- Frame of a self-centring air vise: cylinder below, jaw guide above. Datum: vise axis, table face z 0, jaws travel along X.
- Table: M10 screws on a 125 mm square; 13 mm sleeves at two diagonal holes. 17.9 mm plugs above. Squared by dial gauge.
- Two jaws, 3 mm travel: keel 45.96 wide down to z 46.25, shoulders z 62, ribs 87.5 wide up to z 70.47, neck 77.5 wide.
- Wedge: cheeks 21.97 x 71.97, hooks 27 wide out to x ±43, underside from z 57.9 to 40.9; stem 27.96.
- Piston 134.7, stroke 17, upper stop z 35. Cover 155.9, seated at z 7, 16 M5 screws on a 144 mm circle; its duct leads the opening air from x 52.5, y −50 to below the piston.
- Switch holder 68 x 10, back at y −52, z 66. Its two M5 switches reach through the wall toward the jaws' ribs, each adjustable by 7 mm about x ±18. Strip screws at y ±45.
- Air, 9 bar: by hose at G1/8, or from the table through the cover. Grease: by gun, or through the cover.
- Each jaw grips with 22.5 kN at z 107; 10 kN downward.
- Coolant, chips. Top jaws pass at z 82.
- 600 a year.

Sliding jaws, a ground cylinder and the table all refer to each other here, so one block carries them: 16MnCr5, milled from a sawn piece, case-hardened, ground and nickel plated against coolant.

The 135 mm bore is cut straight into it, which saves a liner. A 5.5 mm web between cylinder and wedge pit holds the stem's seal. Outside 98 mm diameter the bore runs 1.5 mm higher; its lower end inside that leaves more web under the pit.

The guide's beds lie at z 62. Lips 8 mm thick reach 4.75 mm over the ribs and hold the tipping jaws down; their inside corners have R1. The wedge's pocket is 22 x 72 mm, with relieved corners so that the cheeks bear on flat faces.

The long sides lean in 30 degrees from z 30, which sheds chips and saves mass. A ground edge on the front slope serves the dial gauge. Air and grease run in straight drillings that can be reached from outside.

The part in FreeCAD (millimetres):

```python
"""Body."""

import math
import FreeCAD as App
import Part
from FreeCAD import Vector

SIDE, HEIGHT, SKIRT, CORNER = 160, 78.5, 30, 15
LEAN = 30  # the long sides, from upright
HALF = SIDE / 2
TAN_LEAN = math.tan(math.radians(LEAN))


def slope_y(z):
    """Half the body's width at a height on its slopes."""
    return HALF - (z - SKIRT) * TAN_LEAN


EDGE_Y, EDGE_Z, EDGE_L, EDGE_R, EDGE_ROOT = 54, 70, 91, 5, 1  # alignment edge, ground parallel to the jaws' track
LABEL_L, LABEL_W, LABEL_Z, LABEL_T, LABEL_GAP = 44, 12, 37, 0.5, 0.4
FLOOR_Z, BED_Z, ROOF_Z = 46, 62, 70.5
KEEL_W, RIB_W, MOUTH_W = 46, 88, 78
GUIDE_R = 1  # every inside corner of the guide, on body and jaws
GUIDE_CHAMFER, BED_CHAMFER = 0.8, 1  # on the edges that run in these corners
ENTRY = 0.5  # lead-in of the guide's left end and the wedge's pocket
MOUNT = 125
MOUNT_D, SLEEVE_D, SLEEVE_DEPTH = 11, 13, 10
HEAD_ROOM_D = 17
HEAD_SEAT_Z = 22
PLUG_SEAT_Z = 40
MOUNTS = [(sx * MOUNT / 2, sy * MOUNT / 2) for sx, sy in ((1, -1), (1, 1), (-1, 1), (-1, -1))]
SLEEVES = MOUNTS[::2]
PLUG_BORE = 18
LIP_CUT, LIP_CUT_D = 0.6, 10  # the bores' thin lower lips are cut back
BORE = 135
STROKE = 17
COVER_BORE, SEAT_Z, BORE_LEAD = 156, 7, 0.4
SEAL_ANGLE = 20
MOUTH_L = 2
RELIEF_D, RELIEF_W = 136, 2  # for the grinder, at the bore's end
DISC_T = 11
DISC_DISH = 1.5
DISC_RECESS_D = 100
DISC_R = 1
CEILING_Z = SEAT_Z + DISC_T + STROKE
CEILING_D, BORE_END_Z = DISC_RECESS_D - 2 * DISC_R, CEILING_Z + DISC_DISH
STEM_BORE, STEM_GROOVE_D, STEM_GROOVE_W, WEB_T = 28, 31.3, 2.7, 5.5
STEM_GROOVE_Z = CEILING_Z + (WEB_T - STEM_GROOVE_W) / 2
SMALL_CHAMFER = 0.3
PIT_Z, PIT_L, PIT_W, PIT_R = CEILING_Z + WEB_T, 89, 30, 6.5  # the hooks sink into it; it is packed with grease, which the cheeks dip into
POCKET_L = 22
POCKET_W = 72
POCKET_RELIEF_D = 8
POCKET_UNDERCUT = 0.2
POCKET_CORNERS = [(sx * ((POCKET_L - POCKET_RELIEF_D) / 2 + POCKET_UNDERCUT), sy * ((POCKET_W - POCKET_RELIEF_D) / 2 + POCKET_UNDERCUT)) for sx in (-1, 1) for sy in (-1, 1)]
STRIP_SCREW_Y = 45
STRIP_RELIEF = 0.4  # the body's threads are countersunk for the heads' cones
PORT_Y, PORT_Z, PORT_SPOT_D, PORT_SPOT, MOUTH_CHAMFER = 50, 14.5, 24, 4.5, 0.5
PORT_THREAD, PORT_PITCH = 9.728, 0.907  # G1/8
AIR_X, AIR_D, AIR_DEPTH = 52.5, 4, 28.5  # upright drillings beside the bore
AIR_WAYS = [(AIR_X, s * PORT_Y) for s in (-1, 1)]
AIR_TOPS, AIR_ANGLE = (PORT_Z + 1, BORE_END_Z), math.atan2(PORT_Y, AIR_X)
FEED_D, FEED_R = 16, 63.7  # the closing air enters by a scallop at the bore's end, which no ring passes
NIPPLE_Y, NIPPLE_Z, NIPPLE_X, WELL_D, WELL_DEPTH = 41, 45, 40, 16, 10.7
WELL_Z = 58.2  # where the slopes' wells open
GREASE_D, LONG_WAY_D, BRANCH_D = 4, 5, 3
GREASE_DEPTH = HALF - NIPPLE_X + 1
RISERS = [(s * 60.5, -s * 39.5) for s in (1, -1)]  # one to each jaw's bed
COVER_R = 72


def on_cover(*angles):
    return [(COVER_R * math.cos(math.radians(a)), COVER_R * math.sin(math.radians(a))) for a in angles]


COVER_SCREWS = on_cover(*(quarter + a for quarter in range(0, 360, 90) for a in (-27, -9, 9, 27)))
PURGE, DRAIN, DOWEL = on_cover(0, 180, 225)
DOWEL_L = 10
DOWEL_ROOM = 3.5
DRAIN_D, GUTTER_W, GUTTER_DEPTH, GUTTER_X = 4, 5, 1.5, PIT_L / 2  # the drain leaves under the cover, by a gutter through the base's rim at the left end
SENSE_Z = 66
HOLDER_L = 68
HOLDER_W = 10
HOLDER_Y = 52
HOLDER_GAP = 0.2
SLOT_X, SLOT_TRAVEL, SLOT_W = 18, 7, 5.5
COVER_TAP = (5, 0.8, 8.5, 10.5)
STRIP_TAP = (5, 0.8, 5, 6.2)  # blind, clear of the guide
NIPPLE_TAP = (6, 1, 7.5, 9.2)
PORT_TAP = (PORT_THREAD, PORT_PITCH, 9.5, 11.5)
POINT = 140  # drills' point angle


def polygon(points):
    """A flat face from its corners."""
    return Part.Face(Part.makePolygon([*points, points[0]]))


def turned(*outline):
    """A solid of revolution about Z, from (radius, z) corners."""
    return polygon([Vector(r, 0, z) for r, z in outline]).revolve(Vector(0, 0, 0), Vector(0, 0, 1), 360)


def point(d):
    return d / 2 / math.tan(math.radians(POINT / 2))


def bored(d, depth):
    """A flat-ended hole down from z = 0."""
    return Part.makeCylinder(d / 2, depth, Vector(0, 0, -depth))


def drilled(d, depth):
    """A blind hole down from z = 0, with the drill's point."""
    return turned((0, 0), (d / 2, 0), (d / 2, -depth), (0, -depth - point(d)))


def tap_drill(d, pitch):
    return round((d - pitch) * 20) / 20


def tapped(d, pitch, thread, depth):
    """A blind tapped hole down from z = 0."""
    core = tap_drill(d, pitch)
    return turned((0, 0), (d / 2, 0), (d / 2, -thread), (core / 2, -thread), (core / 2, -depth), (0, -depth - point(core)))


def counterbore(d, depth, edge=MOUTH_CHAMFER):
    """A flat-bottomed recess down from z = 0, with a chamfered mouth."""
    return turned((0, 0), (d / 2 + edge, 0), (d / 2, -edge), (d / 2, -depth), (0, -depth))


def slot(centres, width, height):
    """A round-ended block along X, up from z = 0, from the distance between its ends' centres."""
    u, r = centres / 2, width / 2
    outline = [
        Part.LineSegment(Vector(-u, -r, 0), Vector(u, -r, 0)),
        Part.Arc(Vector(u, -r, 0), Vector(u + r, 0, 0), Vector(u, r, 0)),
        Part.LineSegment(Vector(u, r, 0), Vector(-u, r, 0)),
        Part.Arc(Vector(-u, r, 0), Vector(-u - r, 0, 0), Vector(-u, -r, 0)),
    ]
    return Part.Face(Part.Wire([c.toShape() for c in outline])).extrude(Vector(0, 0, height))


def rounded_box(length, width, radius, bottom, top):
    """A block about the Z axis with rounded upright edges."""
    box = Part.makeBox(length, width, top - bottom, Vector(-length / 2, -width / 2, bottom))
    return box.makeFillet(radius, [e for e in box.Edges if abs(e.CenterOfMass.z - (bottom + top) / 2) < 0.001])


def bottom_edges(shape, z):
    return [e for e in shape.Edges if abs(e.CenterOfMass.z - z) < 0.001]


def circles(shape, d, z):
    """The round edges of a diameter at a height."""
    return [e for e in shape.Edges if isinstance(e.Curve, Part.Circle) and abs(2 * e.Curve.Radius - d) + abs(e.Curve.Center.z - z) < 0.001]


def both_sides(*corners):
    """A symmetric outline from its right half."""
    return [*corners, *((-u, v) for u, v in reversed(corners))]


def placed(shape, places):
    """A copy of the shape at each place."""
    return [shape.transformed(place.toMatrix()) for place in places]


def on_end(y, z, depth=0):
    return App.Placement(Vector(HALF - depth, y, z), App.Rotation(Vector(1, 1, 1), 120))


def on_slope(side, depth=0, x=NIPPLE_X, z=WELL_Z):
    """A place on the front (-1) or rear (1) slope; the grease well's, unless another is named."""
    lean = math.radians(LEAN)
    normal = Vector(0, side * math.cos(lean), math.sin(lean))
    return App.Placement(Vector(x, side * slope_y(z), z) - normal * depth, App.Rotation(Vector(0, 0, 1), normal))


def on_front(x, y):
    """A place at the switches' height, facing the front, y from the middle."""
    return App.Placement(Vector(x, -y, SENSE_Z), App.Rotation(Vector(1, 0, 0), 90))


def on_left_end(depth=0):
    """Where the rear grease passage is plugged."""
    return App.Placement(Vector(depth - HALF, NIPPLE_Y, NIPPLE_Z), App.Rotation(Vector(0, 0, 1), Vector(-1, 0, 0)))


def wells(depth=0):
    return [*(on_end(s * NIPPLE_Y, NIPPLE_Z, depth) for s in (-1, 1)), *(on_slope(s, depth) for s in (-1, 1))]


def ports(depth=0):
    return [on_end(s * PORT_Y, PORT_Z, depth) for s in (-1, 1)]


def underneath(spots, z):
    """Places that face down."""
    return [App.Placement(Vector(x, y, z), App.Rotation(Vector(1, 0, 0), 180)) for x, y in spots]


LEAD, SEAL_LEAD = math.tan(math.radians(30)), math.tan(math.radians(SEAL_ANGLE))  # cones and seals' lead-ins: radius per length
SLOPE_WAY = (slope_y(WELL_Z) - NIPPLE_Y) / math.cos(math.radians(LEAN))  # from a slope to the grease passage
LIP_CUT_Z = SKIRT + (HALF - (MOUNT + PLUG_BORE) / 2) / TAN_LEAN + (LIP_CUT_D / 2 - LIP_CUT) * math.cos(math.radians(LEAN))
FOOTPRINT = both_sides((HALF - CORNER, -HALF), (HALF, CORNER - HALF), (HALF, HALF - CORNER), (HALF - CORNER, HALF))


def on_plug_seat(d):
    """The height at which the plugs' cone seat has a diameter."""
    return PLUG_SEAT_Z + (d - HEAD_ROOM_D) / 2 / LEAD


section = both_sides((HALF, 0), (HALF, SKIRT), (slope_y(HEIGHT), HEIGHT))
body = polygon([Vector(-HALF, y, z) for y, z in section]).extrude(Vector(SIDE, 0, 0))
body = body.common(polygon([Vector(x, y, 0) for x, y in FOOTPRINT]).extrude(Vector(0, 0, HEIGHT)))

# Jaw guide, with its lead-in at the left end, and the alignment edge
section = both_sides((KEEL_W / 2, FLOOR_Z), (KEEL_W / 2, BED_Z - BED_CHAMFER), (KEEL_W / 2 + BED_CHAMFER, BED_Z), (RIB_W / 2, BED_Z), (RIB_W / 2, ROOF_Z),
                     (MOUTH_W / 2 + GUIDE_CHAMFER, ROOF_Z), (MOUTH_W / 2, ROOF_Z + GUIDE_CHAMFER), (MOUTH_W / 2, HEIGHT))
guide = polygon([Vector(-HALF, y, z) for y, z in section]).extrude(Vector(SIDE, 0, 0))
guide = guide.makeFillet(GUIDE_R, [e for e in guide.Edges if abs(e.CenterOfMass.x) < 0.001
                                   and (abs(e.CenterOfMass.y) > RIB_W / 2 - 1 or e.CenterOfMass.z < FLOOR_Z + 1)])
body = body.cut(guide)
body = body.makeChamfer(ENTRY, [e for e in body.Edges if e.CenterOfMass.x < 0.001 - HALF
                                and abs(e.CenterOfMass.y) < RIB_W / 2 + 1 and FLOOR_Z - 1 < e.CenterOfMass.z < HEIGHT - 1])
recess = slot(EDGE_L - 2 * EDGE_R, 2 * EDGE_R, HEIGHT - EDGE_Z).translated(Vector(0, -EDGE_Y - EDGE_R, EDGE_Z))
body = body.cut(recess.makeFillet(EDGE_ROOT, bottom_edges(recess, EDGE_Z)))

# The wedge's pit, the pocket that guides its cheeks, and the gutters
# Their floors bear little, and have square corners
pit = rounded_box(PIT_L, PIT_W, PIT_R, PIT_Z, BED_Z)
pocket = rounded_box(POCKET_L, POCKET_W, POCKET_RELIEF_D / 2, PIT_Z, BED_Z)
corners = [Part.makeCylinder(POCKET_RELIEF_D / 2, BED_Z - PIT_Z, Vector(x, y, PIT_Z)) for x, y in POCKET_CORNERS]
body = body.cut(pit.multiFuse([pocket, *corners]).removeSplitter())
entry = rounded_box(POCKET_L + 2 * ENTRY, POCKET_W + 2 * ENTRY, POCKET_RELIEF_D / 2 + ENTRY, BED_Z - ENTRY, BED_Z + ENTRY)
body = body.cut(entry.makeChamfer(ENTRY, bottom_edges(entry, BED_Z - ENTRY)))
gutter = slot(COVER_R - GUTTER_X, GUTTER_W, GUTTER_DEPTH)
body = body.cut([gutter.translated(Vector(s * (COVER_R + GUTTER_X) / 2, 0, FLOOR_Z - GUTTER_DEPTH)) for s in (-1, 1)])
body = body.cut(Part.makeBox(HALF - COVER_R, GUTTER_W, GUTTER_DEPTH, Vector(-HALF, -GUTTER_W / 2, 0)))

# Cover seat, cylinder with its lead-in and grinding relief, and the stem's bore with its seal groove
stem, groove = STEM_BORE / 2, STEM_GROOVE_D / 2
bore = turned((0, 0), (COVER_BORE / 2 + BORE_LEAD, 0), (COVER_BORE / 2, BORE_LEAD), (COVER_BORE / 2, SEAT_Z), (BORE / 2 + MOUTH_L * SEAL_LEAD, SEAT_Z),
              (BORE / 2, SEAT_Z + MOUTH_L), (BORE / 2, BORE_END_Z - RELIEF_W), (RELIEF_D / 2, BORE_END_Z - RELIEF_W), (RELIEF_D / 2, BORE_END_Z),
              (CEILING_D / 2, BORE_END_Z), (CEILING_D / 2, CEILING_Z), (stem + SMALL_CHAMFER, CEILING_Z), (stem, CEILING_Z + SMALL_CHAMFER),
              (stem, STEM_GROOVE_Z), (groove, STEM_GROOVE_Z), (groove, STEM_GROOVE_Z + STEM_GROOVE_W), (stem, STEM_GROOVE_Z + STEM_GROOVE_W),
              (stem, PIT_Z - SMALL_CHAMFER), (stem + SMALL_CHAMFER, PIT_Z), (0, PIT_Z))
body = body.cut(bore.makeFillet(DISC_R, circles(bore, CEILING_D, BORE_END_Z)))
body = body.cut(placed(tapped(*COVER_TAP), underneath(COVER_SCREWS, SEAT_Z)))
body = body.cut(placed(drilled(DOWEL_ROOM, DOWEL_L / 2), underneath([DOWEL], SEAT_Z)))
body = body.cut([Part.makeCylinder(DRAIN_D / 2, FLOOR_Z - SEAT_Z, Vector(x, y, SEAT_Z)) for x, y in (PURGE, DRAIN)])

# Mounting holes, with the room for the screws' heads and the plugs
mount = turned((0, 0), (MOUNT_D / 2, 0), (MOUNT_D / 2, HEAD_SEAT_Z), (HEAD_ROOM_D / 2, HEAD_SEAT_Z), (HEAD_ROOM_D / 2, PLUG_SEAT_Z),
               (PLUG_BORE / 2, on_plug_seat(PLUG_BORE)), (PLUG_BORE / 2, HEIGHT), (0, HEIGHT))
body = body.cut([mount.translated(Vector(x, y, 0)) for x, y in MOUNTS])
body = body.cut(placed(bored(LIP_CUT_D, 2 * LIP_CUT), [on_slope(math.copysign(1, y), x=x, z=LIP_CUT_Z) for x, y in MOUNTS]))
body = body.cut(placed(counterbore(SLEEVE_D, SLEEVE_DEPTH, BORE_LEAD), underneath(SLEEVES, 0)))

# Air: each port meets an upright drilling, which leads to the cover's duct or the scallop
body = body.cut(placed(counterbore(PORT_SPOT_D, PORT_SPOT), ports()))
body = body.cut(placed(drilled(AIR_D, AIR_DEPTH), ports()))
body = body.cut(placed(tapped(*PORT_TAP), ports(PORT_SPOT)))
for way, top in zip(AIR_WAYS, AIR_TOPS):
    body = body.cut(placed(drilled(AIR_D, top - SEAT_Z), underneath([way], SEAT_Z)))
body = body.cut(Part.makeCylinder(FEED_D / 2, RELIEF_W, Vector(FEED_R * math.cos(AIR_ANGLE), FEED_R * math.sin(AIR_ANGLE), BORE_END_Z - RELIEF_W)))

# Grease: the end and slope nipples of a side share one passage; the rear one runs on to the left jaw's riser
body = body.cut(placed(counterbore(WELL_D, WELL_DEPTH), wells()))
front_end, rear_end, *slopes = wells(WELL_DEPTH)
body = body.cut(placed(tapped(*NIPPLE_TAP), [front_end, *slopes]))
body = body.cut(placed(bored(NIPPLE_TAP[0], NIPPLE_TAP[2]), [rear_end, on_left_end()]))  # the long way is these threads' core
body = body.cut(placed(drilled(GREASE_D, GREASE_DEPTH), wells()[:1]))
body = body.cut(placed(bored(LONG_WAY_D, SIDE), wells()[1:2]))
body = body.cut(placed(drilled(BRANCH_D, SLOPE_WAY), wells()[2:]))
body = body.cut([Part.makeCylinder(GREASE_D / 2, BED_Z - SEAT_Z, Vector(x, y, SEAT_Z)) for x, y in RISERS])

# Seats of the switch holder, the strip and the name plate
holder = slot(HOLDER_L - HOLDER_W, HOLDER_W + HOLDER_GAP, HALF - HOLDER_Y)
body = body.cut(placed(holder, [on_front(0, HOLDER_Y)]))
wall = HOLDER_Y - RIB_W / 2
body = body.cut(placed(slot(SLOT_TRAVEL, SLOT_W, wall), [on_front(s * SLOT_X, RIB_W / 2) for s in (-1, 1)]))
body = body.cut(placed(Part.makeCylinder(STRIP_TAP[0] / 2, wall), [on_front(0, RIB_W / 2)]))
relief = STRIP_TAP[0] / 2 + STRIP_RELIEF
for y in (-STRIP_SCREW_Y, STRIP_SCREW_Y):
    body = body.cut(tapped(*STRIP_TAP).translated(Vector(0, y, HEIGHT)))
    body = body.cut(Part.makeCone(relief, 0, relief, Vector(0, y, HEIGHT), Vector(0, 0, -1)))
label = slot(LABEL_L - LABEL_W, LABEL_W + LABEL_GAP, LABEL_T)
body = body.cut(placed(label, [on_end(0, LABEL_Z, LABEL_T)]))

result = body.removeSplitter()
Part.show(result)
```
